In a holding brake, springs press a friction disc against a plate that stands still. Design that plate. Datum: its rubbing face.
- Disc: rubs between 43 and 53 across, pressed on with 216 N; this face takes half of 4.1 N m.
- The disc's boss, 33.1 across, turns and reaches 3 mm past the rubbing face.
- Fastening points: three spacers, 6 across, stand on the rubbing side on a 60.4 circle at 30°, 150° and 270°. M3 screws come through the plate and the spacers into the brake's body.
- Ahead, a fixed bearing hub, 41 across, begins 4 mm from the rubbing face.
- Housing: 69.5 inside.
- The brake's gap is 0.2, so the face must be flat.
- Needed: 30,000 a year.

A flat steel ring does the job. It is stamped from S235 in a compound die and ground on both faces, because a high spot would eat into a gap of only 0.2 mm, and a hollow would widen it.

The outside is 67, which clears the housing by 1.2 all round. The 36 mm bore passes the turning boss with 1.4 to spare and still backs the whole rubbing band.

Thickness is 2.8, which leaves 1.2 to the bearing hub. The screw heads are 3 high, but stand about 7 outside the hub. The load is light: 216 / 3 = 72 N at each screw, and about 23 N from the torque.

The screw holes are 3.4 and leave 1.6 mm to the rim. That is too narrow to punch in this thickness without bulging the edge, so they are drilled. Zinc plating keeps rust off the friction face.

The model, in CadQuery:

```python
"""Fixed plate. The rubbing face is the upper one, at z = 2.8; z = 0 faces the bearing hub."""

import math
import cadquery as cq

CLEAR = {2: 2.2, 3: 3.4, 4: 4.5}
BRAKE_D = 67
BRAKE_CIRCLE = 60.4
FIXED_T = 2.8
FIXED_BORE = 36


def polar(radius, angle):
    return radius * math.cos(math.radians(angle)), radius * math.sin(math.radians(angle))


def circle_of(diameter, count, start=0):
    return [polar(diameter / 2, start + k * 360 / count) for k in range(count)]


SPACER_SCREWS = circle_of(BRAKE_CIRCLE, 3, 30)

result = (
    cq.Workplane("XY")
    .circle(BRAKE_D / 2)
    .circle(FIXED_BORE / 2)
    .extrude(FIXED_T)
    .pushPoints(SPACER_SCREWS)
    .circle(CLEAR[3] / 2)
    .cutThruAll()
)
```
